- What the drone stands on: one at each end of its two skids.
- Skid: a carbon tube, 60 mm outside, open at the end. Its axis runs level, 44 mm above the ground.
- About 300 mm of tube is free, measured from the end.
- Standing load 325 N each; 1,300 N in a hard landing on one skid.
- It must protect the tube's end from stones, stay on in wet grass, and come off by hand when worn.
- 240 a year.

The cap has to cushion, grip and wear, and be cheap to replace. Moulded foam does all of that in one piece.

Its outside is 88 mm at the widest, which puts the skid's axis at the required 44 mm. The bore is 58 mm on a 60 mm tube, so the cap is stretched on and holds by its own grip over 115 mm of length. It needs no glue or screw.

Round the tube that leaves 12 to 14 mm of foam, and another 15 mm covers the end. The outside tapers slightly towards the closed end, which helps it out of the mould, and the inner end is bevelled. A 6 mm hole in the end lets the air out as the cap is pushed on.

The foam's firmness is to be tested: too soft, and a hard landing brings the tube down on the stones.

CAD program (CadQuery, mm):

```python
"""Foot cap, drawn upright: z runs outward along the skid's axis, from 0 at the tube's end."""

import cadquery as cq

TUBE_D = 60
FOOT_CAP_D = 88
FOOT_CAP_L = 130
FOOT_CAP_END = 15

FOOT_CAP_BORE = TUBE_D - 2  # stretched onto the skid
FOOT_CAP_PROFILE = [
    (3, FOOT_CAP_END),
    (FOOT_CAP_D / 2 - 2, FOOT_CAP_END),
    (FOOT_CAP_D / 2, FOOT_CAP_END - FOOT_CAP_L + 16),
    (TUBE_D / 2 + 6, FOOT_CAP_END - FOOT_CAP_L),
    (FOOT_CAP_BORE / 2, FOOT_CAP_END - FOOT_CAP_L),
    (FOOT_CAP_BORE / 2, 0),
    (3, 0),
]

result = (
    cq.Workplane("XZ")
    .polyline(FOOT_CAP_PROFILE)
    .close()
    .revolve(360, (0, 0, 0), (0, 1, 0))
    .faces(">Z")
    .edges(cq.selectors.RadiusNthSelector(-1))  # outer rim
    .fillet(5)
)
```
